- Pivot for a swinging stop dog on a robot's turret. The dog is pushed aside each time the turret passes the rear, and must swing freely by 22° each way.
- Dog: steel plate 25 mm thick with a 24 mm reamed hole.
- Turret: flat boss 40 mm across with an M16 thread on the pivot's axis. One M16 screw, head 24 mm across, holds the pivot.
- In an overrun the dog levers on its pivot with roughly 83 kN × 108 / 76 = 118 kN, until its head, 1.5 mm clear, rests on the recess around it. Parts may be renewed after that.
- Dusty hall, little upkeep.
- One per robot, 200 a year.

The screw has to be tight while the dog stays loose, so the bush carries the clamping force past the dog. Its body is 25.4 mm long against the 25 mm plate, which leaves 0.4 mm of end play. At 23.92 mm across it runs with 0.08 mm clearance in the dog's hole.

A flange 36 mm across and 4.8 mm thick keeps the dog on. It overlaps the hole by 6 mm all round and gives the screw head a full seat. The 16.5 mm bore leaves a wall of 3.7 mm.

In an overrun the bearing pressure is 118,000 / (23.9 × 25) = 197 MPa, which 42CrMo4 stands. Sideways, only the screw's clamping and then its shank hold the bush, so both are replaced after such a hit.

It is turned from bar in two chuckings and blackened against rust.

The part in CadQuery (millimetres):

```python
"""Dog bush, with z along the pivot's axis. z = 0 lies at the turret's axis of rotation, so the bush stands on its boss at z = 291.8, and the flange for the screw's head is on top."""

import cadquery as cq

PLAY = 0.04  # off the shaft's radius in a running fit
LEAD_IN = 0.5
DOG_X = (292, 317)

DOG_SEAT = DOG_X[0] - 0.2
FLANGE_SEAT = DOG_X[1] + 0.2

result = (
    cq.Workplane("XY", origin=(0, 0, FLANGE_SEAT))
    .circle(36 / 2)
    .extrude(DOG_X[1] + 5 - FLANGE_SEAT)
    .faces("<Z").edges()
    .chamfer(LEAD_IN)
    .faces("<Z").workplane()
    .circle(24 / 2 - PLAY)
    .extrude(FLANGE_SEAT - DOG_SEAT)
    .faces("<Z").workplane()
    .hole(16.5)
    .faces("<Z or >Z").edges()
    .chamfer(LEAD_IN)
)
```
